The electronics body of a field robot needs its rear end closed. The stop button and the charging socket go there. Origin: middle of the foot, on the outer face; x sideways, y up.

1. The side walls are 1.5 mm sheet and butt against its inside. They stand 356 apart over their outsides at the foot and 324 at y 105, where the wall ends.
2. A floor plate below takes M4 screws at x ±124 and ±160, 4 from the outer face.
3. The lid above, on a foam seal, takes M3 screws at x ±82, also 4 from the outer face.
4. Stop button at (-36,56): 16 mm thread, 9.5 long, nut 2.5 thick.
5. Charging socket at (36,56): 16 mm thread, fitted from inside. The panel and a 2.5 nut must fit within 5.5, where its cap begins.
6. Rain and dust stay out. People hit the button hard.
7. Ten a year.

Two demands pull apart. Screws in the edges want a thick wall, while the charging socket allows at most 5.5 - 2.5 = 3 mm. A milled 6061 plate gives both: 8 mm at its frame, and pockets down to a 2 mm skin where the fittings sit. A bent sheet would need added nuts and corner joints to seal.

Two ribs 14 wide stand at x ±82, under the lid's screws, and stiffen the skin on both sides of the stop button. The frame is 7 wide along the top and the sloping sides, where the walls butt against it. Below the outer pockets it grows to 14, because the M4 threads there are 9 deep and the drill goes further. Pocket corners have radius 7.

The two fittings get 16.2 mm holes. The wall is milled in two set-ups, and its edge holes are drilled in a jig.

The model, in FreeCAD:

```python
"""Rear wall."""

from math import atan2, degrees, radians, tan

import FreeCAD as App
import Part
from FreeCAD import Vector

PITCH = {3: 0.5, 4: 0.7, 5: 0.8, 6: 1, 10: 1.5}
TAP_DRILL = {3: 2.5, 4: 3.3, 5: 4.2, 6: 5}
DRILL_POINT = 140
SHEET = 2
PLATE = 8
HULL_TOP = 228
EDGE_DEPTH = 9
SKIN, POCKET_R = 2, 7  # floor and corner radius of lightening pockets
FENDER_TOP = HULL_TOP + SHEET
BODY_HALF = 178
DECK_HALF = 162
DECK_TOP = 340
DECK_T = 3
GASKET_SEATED = 2
FRAME_TOP = DECK_TOP - DECK_T - GASKET_SEATED
BODY_H = FRAME_TOP - FENDER_TOP
WALL_LEAN = degrees(atan2(BODY_HALF - DECK_HALF, BODY_H))
END_FOOT_X, END_RIB, END_RIM = (124, 160), 14, 7
DECK_END_X = 82
STOP_AT, CHARGE_AT, PANEL_HOLE = (-36, 286), (36, 286), 16.2  # x, and height above the ground; the wall's foot is at 230
SIDES = (1, -1)


def prism(points, z):
    """A plate-thick block on an outline at height z."""
    outline = [Vector(x, y, z) for x, y in points]
    return Part.Face(Part.makePolygon(outline + outline[:1])).extrude(Vector(0, 0, PLATE))


def pocket(points):
    """A lightening pocket with rounded corners."""
    block = prism(points, SKIN)
    corners = [e for e in block.Edges if e.BoundBox.ZLength > PLATE / 2]
    return block.makeFillet(POCKET_R, corners)


def drill(shape, places, d, depth):
    """Drilled holes; a place is a point on a face and the face's normal."""
    return shape.cut([Part.makeCylinder(d / 2, depth, at, -way) for at, way in places])


def blind(shape, places, d, depth):
    """Drilled holes that end in the drill's point."""
    shape = drill(shape, places, d, depth)
    point = d / 2 / tan(radians(DRILL_POINT / 2))
    return shape.cut([Part.makeCone(d / 2, 0, point, at - way * depth, -way) for at, way in places])


def tapped(shape, places, m, depth):
    shape = blind(shape, places, TAP_DRILL[m], depth + 2.5 * PITCH[m])
    return drill(shape, places, m, depth)


END_WALL_FEET = [(Vector(s * x, 0, PLATE / 2), Vector(0, -1, 0)) for s in SIDES for x in END_FOOT_X]
END_WALL_HEADS = [(Vector(s * DECK_END_X, BODY_H, PLATE / 2), Vector(0, 1, 0)) for s in SIDES]
DECK_TAP = 8
REAR_WALL_HOLES = [(STOP_AT, PANEL_HOLE), (CHARGE_AT, PANEL_HOLE)]


def edge(y):
    return BODY_HALF - y * tan(radians(WALL_LEAN)) - END_RIM


low, high, rib = 2 * END_RIM, BODY_H - END_RIM, DECK_END_X + END_RIB / 2
wall = prism([(-BODY_HALF, 0), (BODY_HALF, 0), (DECK_HALF, BODY_H), (-DECK_HALF, BODY_H)], 0)

side = pocket([(rib, low), (edge(low), low), (edge(high), high), (rib, high)])
half = DECK_END_X - END_RIB / 2
middle = pocket([(-half, END_RIM), (half, END_RIM), (half, high), (-half, high)])
wall = wall.cut([side, side.mirror(Vector(0, 0, 0), Vector(1, 0, 0)), middle])

for (x, z), d in REAR_WALL_HOLES:
    wall = drill(wall, [(Vector(x, z - FENDER_TOP, SKIN), Vector(0, 0, 1))], d, SKIN)
wall = tapped(wall, END_WALL_FEET, 4, EDGE_DEPTH)
wall = tapped(wall, END_WALL_HEADS, 3, DECK_TAP)

result = wall
Part.show(result)
```
